An ignition sensor has to look at a magnet in the rim of an engine's flywheel, which turns at up to 7,400 rpm. Hold it 1 mm from the magnet. The sensor weighs 12 g and has an M8 thread that reaches 13.7 mm from under its hexagon. The mounting face is the flat rear side of the engine's mount, with two M4 threads 16 mm apart; the mount ends 6 mm below them. The sensor's axis lies 36 mm below the line of the threads, midway between them and square to the face, and the magnet is 9.7 mm in front of the face's plane. The place is oily and shakes with the engine. 200 are needed each year.

The gap matters most, so I let the thickness set it. With a 5 mm plate the sensor stands 13.7 − 5 = 8.7 mm beyond the mounting plane, and 9.7 − 8.7 leaves 1 mm. No shims or adjustment are needed.

A flat tee does the whole job. It is laser-cut from 6061-T6, then drilled, tapped M8 and anodised.

- The stem is 16 mm wide, which leaves 4 mm of metal on each side of the thread. Five millimetres hold four turns of M8.
- The head of the tee is 12 mm high and takes two 4.5 mm holes for the M4 screws. Two screws keep the sensor from swinging sideways.
- The sensor's axis hangs 30 mm below the mount. The stem is stiff enough to ring at about 1.4 kHz with the sensor on it, over ten times the crank's 123 Hz.
- Small fillets where stem and head meet avoid a sharp notch.

The part in CadQuery (millimetres):

```python
"""Sensor bracket. The origin lies on the sensor's axis, in the mounting face; y points up to the screws and z to the rear, away from the mount."""

import cadquery as cq

CLEARANCE = {3: 3.4, 4: 4.5, 5: 5.5, 6: 6.6}

BRACKET_T = 5
BRACKET_L = 36
BRACKET_SCREWS = [(-8, BRACKET_L), (8, BRACKET_L)]

bracket = (
    cq.Workplane("XY")
    .moveTo(-8, 0)
    .threePointArc((0, -8), (8, 0))
    .lineTo(8, BRACKET_L - 6)
    .threePointArc((14, BRACKET_L), (8, BRACKET_L + 6))
    .lineTo(-8, BRACKET_L + 6)
    .threePointArc((-14, BRACKET_L), (-8, BRACKET_L - 6))
    .close()
    .extrude(BRACKET_T)
    .edges("|Z")
    .edges(cq.selectors.BoxSelector((-9, BRACKET_L - 7, 0), (9, BRACKET_L - 5, BRACKET_T)))
    .fillet(2)
)
bracket = (
    bracket.faces(">Z")
    .workplane(origin=(0, 0, 0))
    .hole(8)
    .pushPoints(BRACKET_SCREWS)
    .hole(CLEARANCE[4])
)

result = bracket
```
